- Datum: the line where two top panels of an equipment box meet, at their underside, over the block's centreline.
- The block carries both panels' edges there and keeps them level. One sits at each long wall.
- Top panels: 3 mm acrylic, one hole each, 6 mm either side of the seam.
- Wall: 3 mm acrylic, its inner face 6 mm from the block's centreline. It has two holes 10 mm either side of the seam, 12 mm below the panels' underside.
- All screws are 2.9 x 9.5 tapping screws.
- A hand may lean on the seam with 50 N.
- Either panel comes off alone for service.
- 200 a year, for front and back walls.

Two panels can only lie level if they rest on one flat face. So I print the block in PETG with its top face down on the printer's bed, which makes that the flattest side.

It is 32 mm long, 12 wide and 18 high. The length leaves 6 mm from each wall screw's axis to the block's end. The width puts the centreline 6 mm from the wall, and the wall holes go right through, so the same block serves both sides of the box.

The panels' screws pass only 4 mm from the wall's, so I keep the two at different depths, and that sets the height. The panels' pilot holes go 9 mm down, for 6.5 mm of screw. The wall's holes lie 12 mm down and begin at 10.85, so 1.85 mm of plastic remains between the two levels. Another 4.85 mm lies below the wall's holes. The upright edges have 1 mm chamfers. Each panel has its own screw, so one can come off while the other stays.

CAD program (CadQuery, mm):

```python
"""Seam block."""

import cadquery as cq

PILOT_29 = 2.3
POST = 12
BLOCK_L, BLOCK_H, BLOCK_SCREW = 32, 18, 10


def make_seam_block():
    """Carries both top panels where they meet. The origin is in the middle of the block's underside, 18 mm below the brief's datum; z points up."""
    cross_holes = (
        cq.Workplane("XZ", origin=(0, 0, 6))
        .pushPoints([(s * BLOCK_SCREW, 0) for s in (-1, 1)])
        .circle(PILOT_29 / 2)
        .extrude(POST, both=True)
    )
    return (
        cq.Workplane("XY")
        .box(BLOCK_L, POST, BLOCK_H, centered=(True, True, False))
        .edges("|Z")
        .chamfer(1)
        .faces(">Z")
        .workplane(origin=(0, 0, BLOCK_H))
        .pushPoints([(-6, 0), (6, 0)])
        .hole(PILOT_29, 9)
        .cut(cross_holes)
    )


result = make_seam_block()
```
